Sheet-metal skins hide the sides of a machine bed, and each skin, of up to 21 kg, hangs on six of these brackets, three along its top and three, turned over, along its bottom. Measured from the frame's vertical outer face, the skin stands 20 outside, and its lip, 39 wide and 2 thick, folds back over the frame; the lip's inner face lies 30.5 above the upper frame member and 33 below the lower one, the members' outer edges are rounded to 24 and 12, and an M5 screw passes the lip 11 inside the frame's face. A person who tugs at the skin may pull one bracket outward with 500 N; the frame is welded and painted, and 960 brackets are needed a year.

At 960 a year the bracket has to be cheap, and one shape must serve top and bottom. It is a 60 wide strip of 5 mm S235, laser cut, folded once and tapped.

The long leg, 85 high, lies flat on the frame's face. Past the rounded edges it overlaps the flat of the upper member by 30 and of the lower one by 40, enough for welds down both edges. The short leg turns inward, over the frame. Turned outward it would have only the gap to the skin, with 8 mm of flat beside the bend, too little for the screw.

The flange reaches 21 inside the face, so the M5 thread at 11 is clear of the bend. Its 5 mm take the screw without a nut, which nobody could hold there.

500 N acts up to 54.5 mm from where the leg meets the frame's flat, which gives 27 N m. On 60 x 5 that is 109 MPa.

The part in CadQuery (millimetres):

```python
"""Skin bracket."""

import cadquery as cq

BRACKET_HOLE = -11
BRACKET_T = 5

# The section of a folded sheet: the inside radius is the thickness
bracket = (
    cq.Workplane("XZ")
    .moveTo(BRACKET_T, -85)
    .lineTo(BRACKET_T, -2 * BRACKET_T)
    .tangentArcPoint((-BRACKET_T, 0), relative=False)
    .lineTo(-21, 0)
    .lineTo(-21, -BRACKET_T)
    .lineTo(-BRACKET_T, -BRACKET_T)
    .tangentArcPoint((0, -2 * BRACKET_T), relative=False)
    .lineTo(0, -85)
    .close()
    .extrude(30, both=True)
)

bracket = (
    bracket.faces(">Z")
    .workplane(origin=(BRACKET_HOLE, 0, 0))
    .hole(5, BRACKET_T)
)

result = bracket
```
